- Spacer that ties the two plates of a small quadcopter together; eight per aircraft, 24,000 a year.
- The plates' facing surfaces are 22 mm apart. An M2 screw enters each end on the axis, up to 5.2 mm deep.
- At the corners, propeller tips pass 3.35 mm from the post's axis.
- One post passes through a camera stem with a 4.5 mm bore that must float freely. Another is gripped by a rubber-like sleeve made for 3.5 mm.
- Load: up to 30 N along the axis from handling, plus knocks through the plates.
- Every gram counts. Used outdoors in dry weather.

The sleeve fixes the diameter at 3.5 mm, and the other neighbours agree with it. At the corners it leaves 1.6 mm to the blade tips, and inside the camera stem 0.5 mm all round.

An M2 thread leaves a wall of 0.75 mm, so I choose 7075-T6 aluminium for its strength at low mass. At the thread, 30 N over 6.5 mm² is under 5 MPa; the reserve is for knocks.

At 24,000 a year the post should be simple: drawn bar, faced to 22 mm, then drilled and tapped from both ends. No outside diameter is turned. The threads are 6 mm deep, more than the longest screw needs, in holes drilled 7.4 mm. About 6 mm stays solid in the middle. Chamfers of 0.15 mm break the end edges. Black anodising protects the surface.

CAD program (CadQuery, mm):

```python
"""Post."""

import math
import cadquery as cq

POST_D, POST_L = 3.5, 22
POST_THREAD, POST_DRILL = 6, 7.4
M2 = 2
M2_PILOT = 1.6
LEAD_IN = 0.15


def tapped_hole(thread, drilled):
    """A blind M2 hole from z = 0 upward, with the point of its drill."""
    r = M2_PILOT / 2
    return (
        cq.Workplane("XZ")
        .polyline([(0, 0), (M2 / 2, 0), (M2 / 2, thread), (r, thread), (r, drilled), (0, drilled + r * math.tan(math.radians(31)))])
        .close()
        .revolve(360, (0, 0, 0), (0, 1, 0))
    )


def make_post():
    hole = tapped_hole(POST_THREAD, POST_DRILL)
    return (
        cq.Workplane("XY")
        .circle(POST_D / 2)
        .extrude(POST_L)
        .edges("%CIRCLE")
        .chamfer(LEAD_IN)
        .cut(hole)
        .cut(hole.rotate((0, 0, 0), (1, 0, 0), 180).translate((0, 0, POST_L)))
    )


result = make_post()
```
